Thirty magnets turn round the stator of a hub motor. They need a ring behind them that closes their magnetic circuit and fixes them in the aluminium housing.

Each magnet is a flat block, 30 long, 10.83 wide and 2.5 thick, standing edge to edge with its poles alternating. Their inner faces lie at radius 51.5 and their outer corners at 54.25. They are slid in from the open end and must stop level with each other, 30 mm in. Each pole sends about 6.5 µWb per millimetre of length into the ring, half to each side.

The housing's seat is 114.0 mm in diameter and 31.5 deep, with a shoulder at its bottom. The motor's torque reaches 15 N m, and the housing may warm by 60 K. Quantity: 50,000 a year.

Only a magnetic steel will do here, and plain S235 is enough. Between the 108.5 bore, on which the magnets' corners rest, and the housing's seat the wall is 2.8 mm. Half a pole's flux puts it at 3.25 / 2.8 = 1.2 T, well below saturation. Beside the knurl 2.35 mm are left, and 3.25 / 2.35 = 1.4 T is still below it.

The ring is turned from tube. A lip of 106 bore and 1.5 long stops all the magnets at 30 mm. It covers only about 1 mm of their thickness, so it shorts little of their field.

Outside it is 114.09, a press fit of 0.09. At 60 K the housing outgrows it by 11 × 10⁻⁶ × 114 × 60 = 0.075, so hardly any press is left. The ring therefore needs a knurl, rolled in the same turning, to carry the torque. A plain outside would keep 0.09 − 0.075 = 0.015 of press when hot, which the tolerances of ring and seat can use up, and the ring could then slip. So a straight knurl of 1 mm pitch runs from 1 to 12 mm from the open end, the end that goes in last, 114.3 over its crests. At 60 K it still bites (0.3 − 0.075) / 2 = 0.11 deep into the seat. There 15 N m are 15 / 0.057 = 263 N, less than 1 N on each of its 359 crests. Rolling lifts the crests by half the knurl's depth of 0.5, so the ring is first turned down to 113.8 under it, and to 113.2 at both its ends, where the roll runs out. The grooves between the crests take the aluminium that these push aside.  Chamfers of 0.5 lead the ring into its seat and the magnets into the bore.

CAD program (build123d, mm):

```python
"""Flux ring."""

from build123d import *

RING_SEAT_D = 114
LEAD_IN = 0.5
SHEET_T = 0.5
SHEETS = 60
STACK_H = SHEETS * SHEET_T  # the height of the stator's stack of sheets, and the magnets' length
RING_ID = 108.5
RING_LIP_D, RING_LIP_H = 106, 1.5  # the magnets stop on it
RING_H = STACK_H + RING_LIP_H
RING_OD = RING_SEAT_D + 0.09  # press fit
RING_KNURL_Z = (1, 12)  # on the end that goes in last; it holds when the drum is hot
RING_KNURL_D, RING_KNURL_DEPTH = 114.3, 0.5  # over the crests, and down to the roots
RING_KNURL_CRESTS = 359  # 1 mm apart
RING_NECK_D = 113.2  # the knurl's run-out, just below its roots


def section(points, rounds=()):
    """A half section through (radius, z) points, to revolve about Z; rounds lists (point, radius) of rounded corners."""
    with BuildSketch() as sketch:
        with BuildLine():
            Polyline(*points, close=True)
        make_face()
        for corner, radius in rounds:
            fillet(sketch.vertices().sort_by_distance((*corner, 0))[0], radius)
    return Plane.XZ * sketch.sketch


outside, neck, bore, lip = RING_OD / 2, RING_NECK_D / 2, RING_ID / 2, RING_LIP_D / 2
crest, root = RING_KNURL_D / 2, RING_KNURL_D / 2 - RING_KNURL_DEPTH
knurl_start, knurl_end = RING_KNURL_Z
with BuildPart() as ring:
    revolve(section([
        (neck - LEAD_IN, 0), (neck, LEAD_IN), (neck, knurl_end + LEAD_IN), (outside, knurl_end + 2 * LEAD_IN),
        (outside, RING_H - LEAD_IN), (outside - LEAD_IN, RING_H),
        (lip, RING_H), (lip, STACK_H), (bore, STACK_H), (bore, LEAD_IN), (bore + LEAD_IN, 0),
    ]), Axis.Z)
    with BuildSketch(Plane.XY.offset(knurl_start)):  # the knurl, rooted 1 mm deep in the neck
        Polygon(*[Vector(root if k % 2 else crest, 0).rotate(Axis.Z, 180 * k / RING_KNURL_CRESTS) for k in range(2 * RING_KNURL_CRESTS)], align=None)
        Circle(neck - 1, mode=Mode.SUBTRACT)
    extrude(amount=knurl_end - knurl_start)

result = ring.part
```
